The rear half of a tilting display's case on a handheld tool. Axes in mm from the hinge's axis: x along it, y negative away from it, z toward the user.
- Front half: meets at z = 0; outline x ±57, y -6.5 to -81, walls 1.8. Beyond y = -44.8 its rim has a groove 1 wide and deep, 0.9 inside the outline. A 28 wide flex folds at the middle of the far edge.
- 2.2 mm screws from behind at (±22, -11.5), (±35, -11.5), (±41, -76.6).
- Key board: underside z = -1.8; keys at x = ±47, y -20 to -69, pressed with up to 2 N.
- Friction hinges: barrels 5 across, x ±27 to ±39, 0.13 N m each. Their leaves, 8 wide, lie under the screws at x = ±35. Their shafts, 3 across, run outward into the tool's ears, which begin at x = ±41.5.
- The tool's own knuckle, 12 across, fills x ±14.5; a cable comes out of its end at x = +14.5, on the axis.
- 3,000 a year.

Every turn of the display goes through the hinge end, so that is where the strength belongs. A hinge's 0.13 N m, taken between its barrel and a screw 11.5 mm away, loads that screw with about 11 N.

The part is a PC-ABS moulding, a tray 4.5 mm deep with 1.8 mm walls. Its floor thickens to 2.6 mm toward the hinge. Two half knuckles cradle the barrels and leave room beside them for the cable.

At the far end a tongue, 0.8 mm high and thick, enters the front half's groove, so the halves bend as one box. It is interrupted for the flex by a gap of 29 mm, which leaves 0.5 mm at each side; at 28 mm, no wider than the flex itself, the tongue's ends could rub it. The front half's designer is asked to make the recess where the flex folds 29 mm wide too. Ribs 1.2 mm wide run under both rows of keys and carry the board, which would otherwise give under a finger.

The screw heads sink into 4.5 mm holes. Only 0.9 mm of plastic is left under them, so tightening torque has to be limited.

The model, in CadQuery:

```python
"""Display back."""

import math
import cadquery as cq

DRAFT = 1
SIDES = (1, -1)
MID_KNUCKLE = 14.5
CASE_X, CASE_Y, BEZEL_X, CASE_WALL = 57, (-81.5, -6.5), 41.2, 1.8
BEZEL_Z = 5.5
BACK_Z = -4.5
SCREEN_Y = -44.8
FLEX_W = 28
FLEX_PLAY = 0.5  # at each side, between the tongue's ends
KEY_X = 47
KEY_BOARD_Z = -1.8
HINGE_SCREW = (35, -11.5)
BOARD_SCREWS = [(s * x, y) for s in SIDES for x, y in ((22, -11.5), (41, -76.6))]
CASE_SCREWS = BOARD_SCREWS + [(s * HINGE_SCREW[0], HINGE_SCREW[1]) for s in SIDES]
CASE_SEAT = -2.7
ROOT_Z = KEY_BOARD_Z - 0.1
TONGUE = 0.8
CASE_R = 4
NOTCH = (MID_KNUCKLE + 0.3, -8)


def span(width, middle=0):
    return middle - width / 2, middle + width / 2


def pad(xs, ys, z0, z1, draft=0):
    return (
        cq.Workplane("XY", origin=(sum(xs) / 2, sum(ys) / 2, z0))
        .rect(abs(xs[1] - xs[0]), abs(ys[1] - ys[0]))
        .extrude(z1 - z0, taper=draft)
    )


def across(points, x0, x1, draft=0):
    """A side view (y, z) drawn along x; its ends are drafted down from z = 0."""
    middle, half = (x0 + x1) / 2, abs(x1 - x0) / 2
    body = (
        cq.Workplane("YZ", origin=(x0, 0, 0))
        .polyline([p[:2] for p in points])
        .close()
        .extrude(x1 - x0)
    )
    for p in points:
        if len(p) > 2:
            body = body.edges(cq.selectors.NearestToPointSelector((middle, p[0], p[1]))).fillet(p[2])
    if draft:
        lean = 40 * math.tan(math.radians(draft))
        ends = (
            cq.Workplane("XZ")
            .polyline([
                (middle - half, 0),
                (middle + half, 0),
                (middle + half - lean, -40),
                (middle - half + lean, -40),
            ])
            .close()
            .extrude(100, both=True)
        )
        body = body.intersect(ends)
    return body


def posts(d, z0, z1):
    return cq.Workplane("XY", origin=(0, 0, z0)).pushPoints(CASE_SCREWS).circle(d / 2).extrude(z1 - z0)


def rod(d, x0, x1):
    return cq.Workplane("YZ", origin=(x0, 0, 0)).circle(d / 2).extrude(x1 - x0)


def case_block(z1, draft=0, inset=0):
    """The rounded outline of the case, from z = 0 to z1."""
    y0, y1 = CASE_Y[0] + 0.5, CASE_Y[1]
    return (
        cq.Workplane("XY", origin=(0, (y0 + y1) / 2, 0))
        .rect(2 * (CASE_X - CASE_R), y1 - y0 - 2 * CASE_R)
        .offset2D(CASE_R - inset)
        .extrude(z1, taper=draft)
    )


def notch(inset=0):
    """The gap for the middle knuckle, wider toward the bottom."""
    grow = inset + 10 * math.tan(math.radians(DRAFT))
    y = NOTCH[1] - grow
    return pad(span(2 * (NOTCH[0] + grow)), (y, y + 20), -10, 10, DRAFT)


KNUCKLE_SPANS = [(s * (MID_KNUCKLE + 0.3), s * BEZEL_X) for s in SIDES]
BARREL_D, BARREL_X, SHAFT_D = 5, (27, 39), 3


def display_half():
    """The back: a tray and two half knuckles."""
    r, thick = BEZEL_Z, CASE_WALL
    half = case_block(BACK_Z, DRAFT).faces("<Z").edges().chamfer(0.6).cut(notch())
    for x0, x1 in KNUCKLE_SPANS:
        neck = [(CASE_Y[1] - 2, 0), (CASE_Y[1] - 2, BACK_Z), (-3.2, BACK_Z), (-1.5, -r, 3)]
        half = half.union(across([*neck, (r, -r, r - 0.1), (r, 0)], x0, x1, DRAFT))
    half = half.cut(case_block(BACK_Z + thick, DRAFT, thick).cut(notch(thick)))
    inner, near = ROOT_Z, MID_KNUCKLE + 0.3 + thick
    for s in SIDES:  # each knuckle has room for the cable, and a cradle for its hinge
        room = [(CASE_Y[1] - 4, 0), (CASE_Y[1] - 3.9, inner), (r - thick, inner, abs(inner) - 0.1), (r - thick, 0)]
        half = (
            half.cut(across(room, s * near, s * (BARREL_X[0] - 2), DRAFT))
            .cut(pad((s * near, s * (BEZEL_X - thick)), (CASE_Y[1] - 4, -BARREL_D / 2 - thick), 0, inner, DRAFT))
            .cut(rod(BARREL_D + 0.1, s * (BARREL_X[0] - 0.3), s * (BARREL_X[1] + 0.3)))
            .cut(rod(SHAFT_D + 0.5, s * BARREL_X[1], s * (BEZEL_X + 1)))
        )
    return half.cut(rod(4, MID_KNUCKLE, MID_KNUCKLE + 4))  # cable


def tongue():
    """Keys the halves together at the far end, as the hinges do at the near one, so that they bend as one box"""
    return (
        case_block(TONGUE, inset=CASE_WALL - TONGUE)
        .cut(case_block(TONGUE, inset=CASE_WALL))
        .cut(pad(span(2 * CASE_X), (SCREEN_Y, 0), 0, 2 * TONGUE))
        .cut(pad(span(FLEX_W + 2 * FLEX_PLAY), (CASE_Y[0], 0), 0, 2 * TONGUE))
    )


back = display_half().union(tongue())
back = back.union(
    across(
        [
            (SCREEN_Y, BACK_Z + 1),
            (SCREEN_Y, BACK_Z + CASE_WALL),
            (-22, ROOT_Z),
            (NOTCH[1] - 0.2, ROOT_Z),
            (NOTCH[1] - 0.2, BACK_Z + 1),
        ],
        -KEY_X,
        KEY_X,
    )
)  # thicker toward the hinge
for s in SIDES:
    back = back.union(
        cq.Workplane("XY")
        .polyline([(s * (CASE_X - 1), -24), (s * (CASE_X + 1), -27), (s * (CASE_X + 1), -63), (s * (CASE_X - 1), -66)])
        .close()
        .extrude(-2.2)
    )
    back = back.union(pad(span(1.2, s * KEY_X), span(62, SCREEN_Y), BACK_Z + 1, KEY_BOARD_Z))  # carries the board under the keys
    back = back.cut(pad(span(8.4, s * HINGE_SCREW[0]), (CASE_Y[1], 0), 0, ROOT_Z))  # for the hinge's leaf
back = (
    back.union(posts(6.4, BACK_Z + 1, KEY_BOARD_Z))
    .cut(posts(4.5, BACK_Z, CASE_SEAT))
    .cut(posts(2.4, CASE_SEAT, 0))
)

result = back
```
